A robot's head nods above a fixed collar, and visitors must not see or reach into the neck between them. This part closes that gap and turns with the neck. It also stops the head's turning. Datum: where the nod axis crosses the vertical turning axis; x back, z up, in mm.
- Head: nods 18° each way at most. Its underside can be cut to any shape round the datum.
- Neck bracket: underside at z -54, M3 threads at x ±36. A hub of 48 diameter passes below it.
- Collar: flat top at z -62, 3.5 thick, with a 90 mm opening that may be notched at the front out to radius 58.
- Turning must end 3° beyond ±60°, against 11 N m from a visitor's hand.
- Fitted from below; indoors; 20 a year.

A sphere about the nod axis keeps the same gap at every angle, so the bowl is a slice of one, 99 mm in radius, from 5 to 60 mm below the axis. At 20 a year I print it in PA12 powder and paint it. The wall is 2.5 mm and the floor 3.

The floor lies 2 mm above the collar and has a 48.6 mm hole for the hub. Two bosses, 6 mm high with the floor, rest on the bracket's underside, and M3 screws enter from below, out of sight.

A lug under the front of the floor swings in the collar's notch. It spans radius 41 to 56, is 12 mm wide and hangs 8 mm down, so it passes right through the collar's 3.5 mm. The collar touches it only from radius 45 outward, so a visitor's 11 N m gives 11 / 0.0505 = 218 N on it. With the force under 4 mm from the root, the bending stress in the lug is below 3 MPa, which is little for PA12. The 3 mm floor that carries it is the weaker section: 218 N at 5.25 mm from the floor's middle is 1145 N mm, and a strip of floor on each side of the lug, 15 x 3² / 6 = 22.5 mm³ each, takes it at about 25 MPa. That is about half the strength of printed PA12, so the stop holds.

CAD program (FreeCAD, mm):

```python
"""Neck bowl."""

import FreeCAD as App
import Part
from FreeCAD import Vector

TILT_Z = 1220
WALL = 3
HUB_D = 48
PAN_HUB_Z = 1166
BOWL_R = 99
BOWL_Z = -60
BOWL_SCREW = 36
PAN_LUG, PAN_LUG_HALF, PAN_LUG_DROP = (41, 56), 6, 8  # the pan stop, under the bowl
Z = Vector(0, 0, 1)
FAR = 400
CLEAR = {2.5: 2.9, 3: 3.4, 4: 4.5, 5: 5.5, 6: 6.6, 8: 9}


def block(x0, x1, y0, y1, z0, z1):
    return Part.makeBox(x1 - x0, y1 - y0, z1 - z0, Vector(x0, y0, z0))


def rods(d, points, way, length):
    return [Part.makeCylinder(d / 2, length, p, way) for p in points]


def pair(a, b, level):
    return [Vector(-a, b, level), Vector(a, b, level)]


HUB_Z = PAN_HUB_Z - TILT_Z

bowl = Part.makeSphere(BOWL_R).common(block(-FAR, FAR, -FAR, FAR, BOWL_Z, -5))

hollow = Part.makeSphere(BOWL_R - 2.5).common(block(-FAR, FAR, -FAR, FAR, BOWL_Z + WALL, 0))
hollow = hollow.cut(rods(10, pair(BOWL_SCREW, 0, HUB_Z), -Z, FAR))
bowl = bowl.cut(hollow)

lug = block(-PAN_LUG[1], -PAN_LUG[0], -PAN_LUG_HALF, PAN_LUG_HALF, BOWL_Z - PAN_LUG_DROP, BOWL_Z)  # swings in the collar's notch
bowl = bowl.fuse(lug).removeSplitter()

bowl = bowl.cut(rods(HUB_D + 0.6, [Vector(0, 0, BOWL_Z)], Z, FAR))
bowl = bowl.cut(rods(CLEAR[3], pair(BOWL_SCREW, 0, BOWL_Z), Z, FAR))

result = bowl
Part.show(result)
```
